Each drive of a toy tank has a greased gear chamber that needs a lid, which also carries the output shaft. Origin: shaft axis, at the chamber's sealing face; z outward.

- Chamber opening: tangents round four circles, of radius 8.3 at (0, 0), 3.6 at (8.4, 5), 6.8 at (3.0, 10.9) and 7.8 at (−6.0, 8.0). Its rim is 1.1 mm wide.
- Bosses for 2 mm tapping screws at (±10, −4).
- Steel gear pins, 2 mm, at (3.0, 10.9) and (−6.0, 8.0), standing out to z = 1.7.
- Steel shaft, 5 mm, up to 500 rpm, with a 6.6 mm collar just inside the lid. The output gear, 15.6 mm across, comes to 0.45 mm from the sealing face.
- The hull's halves clasp the lid in an 8.1 mm hole at z = 5.0 to 6.8. The wheel begins at z = 9.3. Over the pins there is room to z = 3.5.
- About 50 N across the shaft at the bearing's outer end.
- Keeps lint out and grease in. 200,000 a year.

Lid and bearing in one piece keep the shaft in line with the gears. Acetal runs well on greased steel, so the bearing is a plain bore and needs no bush.

The bearing is a snout 8.8 mm long from the sealing face, about 8 mm outside, with a bore narrowing to 5.15 mm at its end. It passes through the hull's hole, so the hull takes the wheel's load close to where it acts. Spread over the full length, 50 N is 50 / (5 × 8.8) = 1.1 MPa; the outer end will carry more than its share.

The plate is 1.4 mm thick and covers the rim. A spigot, 1.5 mm deep, centres it in the chamber with 0.06 mm of play and laps the joint against lint. It is cut away round the output gear, which would otherwise strike it. Blind holes of 2.05 mm steady the pins' ends without letting grease out. Two ears take the screws.

The model, in build123d:

```python
"""Gear lid. The shaft's axis is z, pointing outward; the sealing face, the brief's z = 0, lies at z = 25.6 here."""

import math
from build123d import *

DRAFT = 0.7  # degrees, on ribs, bosses and cores
LEAD_IN = 0.3  # chamfer of pegs, spigots and bores
CLEAR_D = 2.3
BOSS_D = 4
MODULE = 0.5
SHIFT = 0.4
STAGES = [(8, 24), (10, 28), (10, 30)]
CENTRES = [MODULE * (pinion + wheel) / 2 for pinion, wheel in STAGES]
MOTOR_BOSS_D = 6.1
MOTOR_AT, FIRST_BEARING = (8.4, 5), 132
FIRST_AT = (MOTOR_AT[0] + CENTRES[0] * math.cos(math.radians(FIRST_BEARING)), MOTOR_AT[1] + CENTRES[0] * math.sin(math.radians(FIRST_BEARING)))
FIRST_R = math.hypot(*FIRST_AT)
SECOND_BEARING = math.atan2(FIRST_AT[1], FIRST_AT[0]) + math.acos((FIRST_R**2 + CENTRES[2] ** 2 - CENTRES[1] ** 2) / (2 * FIRST_R * CENTRES[2]))
SECOND_AT = (CENTRES[2] * math.cos(SECOND_BEARING), CENTRES[2] * math.sin(SECOND_BEARING))
CASE_WALL = 1.2
MOTOR_FACE = 14.5
CHAMBER_TOP = 25.6
LID_TOP = 27
SNOUT_END = 34.4
SNOUT_D = 8
PIN_D = 2
PIN_L = 12
PIN_FOOT = MOTOR_FACE + 0.8
PIN_BOSS_D = 4.2
LID_SPIGOT_H = 1.5
LID_SPIGOT_T = 1.1
LID_SCREWS = [(-10, -4), (10, -4)]
SHAFT_D = 5
RUN_PLAY = 0.15


def loop(points, height, plane=Plane.XY, r=0):
    wire = Wire.make_polygon([(a, b, 0) for a, b in points])
    return plane.offset(height) * (wire.fillet_2d(r, wire.vertices()) if r else wire)


def slope(length, draft=DRAFT):
    return abs(length) * math.tan(math.radians(draft))


def standing(at, root, tip, plane):
    return Plane(plane.from_local_coords((*at, root)), z_dir=plane.z_dir * math.copysign(1, tip - root))


def post(at, d, root, tip, plane=Plane.XY, draft=DRAFT):
    """A drafted boss or core pin, d across at its tip."""
    base = standing(at, root, tip, plane)
    if not draft:
        return Solid.make_cylinder(d / 2, abs(tip - root), base)
    return Solid.make_cone(d / 2 + slope(tip - root, draft), d / 2, abs(tip - root), base)


def bore(at, d, mouth, end, plane=Plane.XY, draft=DRAFT):
    """A hole, d across at its end, with a lead-in at its mouth."""
    deep = abs(end - mouth)
    throat = d / 2 + slope(deep - LEAD_IN, draft)
    return standing(at, mouth, end, plane) * turned([(0, -0.05), (throat + LEAD_IN + 0.05, -0.05), (throat, LEAD_IN), (d / 2, deep), (0, deep)])


def turned(profile):
    """A body of revolution about z from its (radius, height) outline."""
    return Solid.revolve(Face(loop(profile, 0, Plane.XZ)), 360, Axis.Z)


def polar(r, degrees):
    return r * math.cos(math.radians(degrees)), r * math.sin(math.radians(degrees))


def tip_radius(teeth):
    return MODULE * (teeth / 2 + (0.8 + SHIFT if teeth < 17 else 1 - SHIFT))


def chamber(more, z):
    """The outline that wraps the three wheels and the pinion."""
    circles = [(Vector(*at), r + more) for at, r in (((0, 0), tip_radius(STAGES[2][1])), (MOTOR_AT, MOTOR_BOSS_D / 2), (FIRST_AT, tip_radius(STAGES[0][1])), (SECOND_AT, tip_radius(STAGES[1][1])))]
    normals = []
    for (a, ra), (b, rb) in zip(circles, [*circles[1:], circles[0]]):
        normals.append(math.degrees(math.atan2((b - a).Y, (b - a).X) - math.acos((ra - rb) / (b - a).length)))
    edges = []
    for k, (centre, r) in enumerate(circles):
        start, sweep_angle = normals[k - 1], (normals[k] - normals[k - 1]) % 360
        following, following_r = circles[(k + 1) % 4]
        points = [centre + Vector(*polar(r, start + sweep_angle * t)) for t in (0, 0.5, 1)]
        edges += [Edge.make_three_point_arc(*points), Edge.make_line(points[2], following + Vector(*polar(following_r, normals[k])))]
    return Pos(0, 0, z) * Wire(edges)


pin_top = PIN_FOOT + PIN_L
foot = CHAMBER_TOP - LID_SPIGOT_H
with BuildPart() as lid:
    add(Solid.make_loft([chamber(more, z) for more, z in ((0.44 - LEAD_IN, foot), (0.44, foot + LEAD_IN), (0.46, CHAMBER_TOP))], ruled=True))  # spigot in the chamber
    add(Solid.make_loft([chamber(more - LID_SPIGOT_T, z) for more, z in ((0.46, foot), (0.44, CHAMBER_TOP))], ruled=True), mode=Mode.SUBTRACT)
    add(post((0, 0), 2 * tip_radius(STAGES[2][1]) + 3, foot - 0.1, CHAMBER_TOP), mode=Mode.SUBTRACT)  # it stops short of the output gear
    add(Solid.extrude(Face(chamber(CASE_WALL + 0.4, CHAMBER_TOP)), (0, 0, LID_TOP - CHAMBER_TOP)))
    add([post(at, BOSS_D + 0.6, CHAMBER_TOP, LID_TOP, draft=0) for at in LID_SCREWS])
    add([post(at, PIN_BOSS_D, LID_TOP - 0.1, pin_top + 1.2, draft=5) for at in (FIRST_AT, SECOND_AT)])
    add(post((0, 0), SNOUT_D - 0.12, LID_TOP - 0.1, SNOUT_END, draft=0.55))  # the shaft's outer bearing, trapped in the hull's seam
    add(bore((0, 0), SHAFT_D + RUN_PLAY, CHAMBER_TOP, SNOUT_END + 0.1, draft=0.55), mode=Mode.SUBTRACT)
    add([bore(at, PIN_D + 0.05, CHAMBER_TOP, pin_top + 0.2, draft=0) for at in (FIRST_AT, SECOND_AT)], mode=Mode.SUBTRACT)
    add([post(at, CLEAR_D, CHAMBER_TOP - 1, LID_TOP + 1, draft=0) for at in LID_SCREWS], mode=Mode.SUBTRACT)

result = lid.part
```
